At the top of each rubber track a free wheel guides and tensions the belt. Please design that wheel.

It turns on a fixed Ø20 stainless spindle, between two Ø45 washers 114 mm apart. The washers lie on two side plates 120 apart, and the belt runs between these plates. The belt is 115 wide and smooth inside, apart from a central row of round teeth 50 wide and 9.5 high. Those teeth must not touch the wheel. The belt turns through 42° over it with up to 1.5 kN of tension, at 22 m/min. The belt's path is laid out for a wheel of 110 diameter. There is no grease and no seal, only sea water with some sand. Yearly need: 40.

Without grease, the wheel has to be its own bearing. Acetal runs on stainless steel in water and does not corrode, so one piece turned from rod does it all.

The load is 2 × 1.5 kN × sin 21° = 1.1 kN. Over a bore 20.3 wide and 113 long that is only 0.5 MPa. The 0.3 mm of play lets water in and leaves room for swelling.

The belt rides on two rims at Ø110. Between them a groove 58 wide and 11 deep passes the teeth, with 4 mm at each side and 1.5 below. The rims span 100 of the belt's width.

The sides need that much. The belt can stray 2.5 mm before a side plate stops it, and the wheel can float 0.5 mm the other way, so a groove 54 wide would be 1 mm short at each side and the teeth could rub on it. A width of 58 leaves 1 mm clear at the worst, and two rims 21 wide.

Bosses of Ø40 reach out to 113 overall. The wheel then has 1 mm of end float and rubs on the washers only over a small ring.

The part in CadQuery (millimetres):

```python
"""Idler."""

import cadquery as cq

SIDE_GAP = 120
BELT_TOOTH = 9.5
BELT_TOOTH_W = 50
WHEEL_W = 100
IDLER_D = 110
SPINDLE_D = 20
WASHER_T = 3

IDLER_SPINDLE_L = SIDE_GAP - 2 * WASHER_T  # each side plate is gripped between two serrated washers
d = IDLER_D
room = IDLER_SPINDLE_L

# beside the teeth the groove has 4: the belt strays 2.5, the wheel floats 0.5, and 1 stays clear
bore, half, groove = SPINDLE_D / 2 + 0.15, room / 2 - 0.5, BELT_TOOTH_W / 2 + 4
side = [
    (bore, half),
    (20 - 1, half),
    (20, half - 1),
    (20, WHEEL_W / 2),
    (d / 2 - 2, WHEEL_W / 2),
    (d / 2, WHEEL_W / 2 - 2),
    (d / 2, groove),
    (d / 2 - BELT_TOOTH - 1.5, groove),
]

result = (
    cq.Workplane("XZ")
    .polyline(side + [(r, -z) for r, z in side[::-1]])
    .close()
    .revolve(360, (0, 0), (0, 1))
)
```
